This cover goes over the drives and wiring of a robot carriage. 150 a year.

Measure right from the upright plate's left edge, back from its front face, up from the track.
- Upright plate: 220 wide, 12 thick, top at 241. M4 threads in both side edges, 6 back, at heights 112 and 230.
- Inside: one motor 60 mm square, upright, centred 80 right and 97 back, top at 192. Another lies flat, centred 153 right, height 72, rear end 204 back.
- A drag chain 66 wide comes in from the right, centred 182 back, from 102 to 138 high, dipping outward.
- A channel 48 wide and 24 deep rises through the top against the plate's rear, centred 58 right.
- A neighbour's steel flag slides in from the left at a height of 90 to 93.

Motors and a circuit board give off heat. The chains stay connected when the cover comes off.

Everything that passes through decides an edge. The lower rim is 100 mm up, so the neighbour's flag slides in 7 mm beneath it. The right wall has a notch from 132 mm back to the rear edge and up to 150 mm, open below, so the cover lifts off over the chain. The top has a gate 52 mm wide, open at the front, and the cover then draws back past the upright channel.

It is 1.2 mm DC01, laser-cut, brushed in the flat, folded and powder-coated: 223 mm wide, 224 deep and 143 high. That clears the flat motor's end by about 19 mm. The roof slopes down at the rear.

The side walls lap the upright plate's edges and take two M4 screws each. They stand 220.6 mm apart inside, which leaves 0.3 mm on each side of the plate before coating. At just the plate's width, about 0.1 mm of powder on each wall would make the cover some 0.2 mm too tight. The screws draw the walls in. A round grille, 62 mm across with three rings of slots, lets heat out on the left.

The model, in build123d:

```python
"""Cover B. The origin lies level with the track, 113 right of the upright plate's left edge and 32 behind its front face. ARM_A is the neighbour's carriage."""

from collections import namedtuple
from build123d import *

RIGHT = Vector(1, 0, 0)
CLEARANCE = {2.5: 2.9, 3: 3.4, 4: 4.5, 5: 5.5, 6: 6.6}
COVER_T = 1.2
BEND_R = 2
Arm = namedtuple("Arm", "name x left right base_right blocks side motor_x chain_arm_x chain_x gussets cover_z lift belt_l stages")
ARM_A = Arm("A", 146, -46, 154, 278, (-13.5, 249), 1, 196, -14, 88, (80, 117), 86, (-140, 191), 550, 2)
ARM_B = Arm("B", 673, -113, 107, 107, (-80.5, 87), -1, -33, 81, -55, (-40, -77), 100, (-140, 361), 720, 1)
PLATE_T = 12
UPRIGHT_Y = -32
UPRIGHT_TO = 242
COVER_BACK, COVER_CHAMFER, COVER_NOTCH, COVER_GATE, COVER_SCREW_IN = 192, (13, 34), (100, 150), (52, 8), 12
COVER_PLAY = 0.3  # on each side, so that the coated cover slips over the upright plate
GRILLE_AT, GRILLE_RINGS, GRILLE_SLOT = (3, 161), (11, 20, 29), 4.5


def block(x, y, z, mode=Mode.ADD):
    """A box between two values along each axis."""
    with Locations((sum(x) / 2, sum(y) / 2, sum(z) / 2)):
        Box(abs(x[1] - x[0]), abs(y[1] - y[0]), abs(z[1] - z[0]), mode=mode)


def about(width, middle=0):
    return middle - width / 2, middle + width / 2


def rod(d, start, way, length, mode=Mode.ADD):
    with Locations(Plane(Vector(start) + way * length / 2, z_dir=way)):
        Cylinder(d / 2, length, mode=mode)


def front_plane(y=0):
    """Sketches in x and z, which are extruded toward the front."""
    return Plane.XZ.offset(-y)


def folded(plane, points, thickness, span, radius=BEND_R):
    """A bent strip: the points follow the middle of the sheet, the span lies along the plane's normal."""
    with BuildSketch(plane.offset(span[0])) as section:
        with BuildLine():
            FilletPolyline(*points, radius=radius + thickness / 2)
        trace(line_width=thickness)
    extrude(section.sketch, span[1] - span[0], dir=plane.z_dir)


def cover_screws(arm):
    return arm.cover_z + COVER_SCREW_IN, UPRIGHT_TO - COVER_SCREW_IN


arm = ARM_B

half, relief = COVER_T / 2, COVER_T + BEND_R + 1
left, right, top, back = arm.left - COVER_PLAY - half, arm.right + COVER_PLAY + half, UPRIGHT_TO + half, COVER_BACK - half
ridge, knee = back - COVER_CHAMFER[0], top - COVER_CHAMFER[1]
chain_wall = left if arm is ARM_A else right
with BuildPart() as cover:
    folded(Plane.YZ, [(ridge - 4, top), (ridge, top), (back, knee), (back, arm.cover_z)], COVER_T, (left + 1, right - 1))
    for x in (left, right):
        rod(10, (x - relief, ridge, top), RIGHT, 2 * relief, Mode.SUBTRACT)
    folded(front_plane(), [(left, top - 10), (left, top), (right, top), (right, top - 10)], COVER_T, (3 - ridge, -UPRIGHT_Y))
    with BuildSketch(Plane.YZ.offset(left), Plane.YZ.offset(right)):
        Polygon((UPRIGHT_Y, arm.cover_z), (COVER_BACK, arm.cover_z), (COVER_BACK, knee),
                (ridge + 2, top - relief), (UPRIGHT_Y, top - relief), align=None)
    extrude(amount=half, both=True)
    for z in cover_screws(arm):
        rod(CLEARANCE[4], (left - half, UPRIGHT_Y + PLATE_T / 2, z), RIGHT, right - left + COVER_T, Mode.SUBTRACT)
    block(about(COVER_GATE[0], arm.chain_x), (UPRIGHT_Y, COVER_GATE[1]), about(COVER_T, top), Mode.SUBTRACT)
    block(about(COVER_T, chain_wall), (COVER_NOTCH[0], COVER_BACK), (arm.cover_z, COVER_NOTCH[1]), Mode.SUBTRACT)
    if arm is ARM_A:
        lip = UPRIGHT_Y - BEND_R - half
        folded(Plane.XY, [(left, UPRIGHT_Y + 1), (left, lip), (arm.left + 9, lip)], COVER_T, (arm.cover_z, top - relief - 2))
        block(about(COVER_T, right), (90, 114), (arm.cover_z, 192), Mode.SUBTRACT)  # way to the traverse motor
    else:
        with BuildSketch(Plane.YZ.offset(left)):
            with Locations(GRILLE_AT):
                for ring in reversed(GRILLE_RINGS):
                    Circle(ring + GRILLE_SLOT / 2)
                    Circle(ring - GRILLE_SLOT / 2, mode=Mode.SUBTRACT)
                for angle in (0, 90):
                    Rectangle(70, GRILLE_SLOT, rotation=angle, mode=Mode.SUBTRACT)
                Circle(GRILLE_SLOT)
        extrude(amount=half, both=True, mode=Mode.SUBTRACT)

result = cover.part
```
